- Upper half of the clamp that holds a drone's motor on its arm tube.
- Datum: rotor axis x = 0, tube axis z = 0; the arm lies toward −x.
- The carbon tube is 35 mm across and ends at x −48. A glass ply covers it inside and out at its ends. It has a 4.2 mm hole on top at x −73, by which the motor is set upright.
- The lower half reaches from x −100 to the motor. Its face lies at z −0.1, with M4 threads at x −92 and −81, y ±23.5.
- The turning motor bell reaches x −44.
- Load: 125 N of thrust at x = 0, so about 9 N m on the clamp. It must also resist roll round the tube.
- A dealer undoes it in the field with hex keys.
- Spray and rinse water.
- 8,000 a year.

A clamp must close on the tube before its own faces meet. This cap's ears therefore stand 1.2 mm above the lower half, and the screw force goes into the tube.

Four M4 screws at about 900 N each press with 3.6 kN. With a friction of 0.2 on both halves, that resists 0.2 × 2 × 3,600 × 0.0175 = 25 N m of roll.

I die-cast it in A380 and have it painted. Round the tube, its glass ply keeps the aluminium off the carbon, which would corrode it in the spray. The sawn end and the edge of the hole are bare, though: the one meets the cap's wall, and at the other the steel locating screw can join carbon to aluminium. Both must be sealed with epoxy before the motor is fitted. The shell is 3 mm thick and 55 mm long, and a rib between each pair of screws carries the ear's bending into it. A wall at x −48 to −45 closes the upper half of the tube's end and stays 1 mm off the bell.

A boss at x −73 gives a locating screw 5.5 mm of thread. The screw's end stands in the tube's hole and sets the cap upright. A replaced motor follows it only if the gap under the ears is the same on both sides: 0.5 mm of difference over the 47 mm between the screws tilts the motor by 0.6°. The dealer therefore tightens the two sides in turn and keeps the gaps even. Only this hole is machined; the clearance holes are cast.

The part in CadQuery (millimetres):

```python
"""Clamp cap."""

import cadquery as cq

M4_CLEAR = 4.5
TUBE_D = 35
SPLIT, CLAMP_GAP = 0.1, 1.2  # the saddle's face lies under the axis; the ears stay open by 0.6 at the worst tolerances, so the screws (0.8 N m, 900 N each) always grip: 25 N m of roll
SADDLE_X, SADDLE_WALL, TUBE_END = (-100, -46), 3, -48
CLAMP_SCREWS_X, CLAMP_SCREW_Y, CLAMP_BOSS_D, CLAMP_EAR_H = (-92, -81), 23.5, 10, 5.5
CLAMP_RIB_T, CLAMP_RIB_H = 2.4, 14  # between the screws, it carries the ear's moment into the shell
LOCATOR_X = -73
LOCATOR_BOSS = (9, 2.5)

CLAMP_HOLES = [(x, side * CLAMP_SCREW_Y) for x in CLAMP_SCREWS_X for side in (-1, 1)]


def half_shell(x_to):
    """The cap's half of the tube clamp with its screw bosses, from the split."""
    face = CLAMP_GAP - SPLIT
    length = x_to - SADDLE_X[0]
    screws_x = sum(CLAMP_SCREWS_X) / 2
    ear_length = CLAMP_SCREWS_X[1] - CLAMP_SCREWS_X[0] + CLAMP_BOSS_D
    ear_span = 2 * CLAMP_SCREW_Y + CLAMP_BOSS_D

    envelope = (
        cq.Workplane("XY", origin=((SADDLE_X[0] + x_to) / 2, 0, face))
        .rect(length, 2 * TUBE_D)
        .extrude(TUBE_D, taper=1.5)
    )
    ears = (
        cq.Workplane("XY", origin=(screws_x, 0, face))
        .placeSketch(cq.Sketch().rect(ear_length, ear_span).vertices().fillet(CLAMP_BOSS_D / 2))
        .extrude(CLAMP_EAR_H, taper=2)
    )
    rib = (
        cq.Workplane("XY", origin=(screws_x, 0, face + CLAMP_EAR_H - 1))
        .rect(CLAMP_RIB_T, ear_span - 1)
        .workplane(offset=CLAMP_RIB_H - CLAMP_EAR_H + 1)
        .rect(CLAMP_RIB_T - 0.8, TUBE_D - 9)
        .loft(combine=True)
    )
    return (
        cq.Workplane("YZ", origin=(SADDLE_X[0], 0, 0))
        .circle(TUBE_D / 2 + SADDLE_WALL)
        .extrude(length)
        .intersect(envelope)
        .union(ears)
        .union(rib)
    )


def trough():
    return (
        cq.Workplane("XY")
        .polyline([(SADDLE_X[0] - 1, 0), (SADDLE_X[0] - 1, TUBE_D / 2), (TUBE_END, TUBE_D / 2), (TUBE_END + 1, 0)])
        .close()
        .revolve(360, (0, 0, 0), (1, 0, 0))
    )


def cap_casting():
    face = CLAMP_GAP - SPLIT
    boss = cq.Solid.makeCone(
        LOCATOR_BOSS[0] / 2 + 0.3,
        LOCATOR_BOSS[0] / 2,
        SADDLE_WALL + LOCATOR_BOSS[1],
        pnt=cq.Vector(LOCATOR_X, 0, TUBE_D / 2),
    )
    cap = half_shell(SADDLE_X[1] + 1).union(cq.Workplane(obj=boss)).cut(trough())

    hole = cq.Solid.makeCone(M4_CLEAR / 2 + 0.15, M4_CLEAR / 2, CLAMP_EAR_H)
    head = cq.Solid.makeCone(3.7, 4, 12)  # room for the heads
    for x, y in CLAMP_HOLES:
        cap = cap.cut(cq.Workplane(obj=hole.translate(cq.Vector(x, y, face))))
        cap = cap.cut(cq.Workplane(obj=head.translate(cq.Vector(x, y, face + CLAMP_EAR_H))))
    return cap


locator_hole = cq.Workplane("XY", origin=(LOCATOR_X, 0, 0)).circle(2).extrude(TUBE_D)  # M4

result = cap_casting().cut(locator_hole)
```
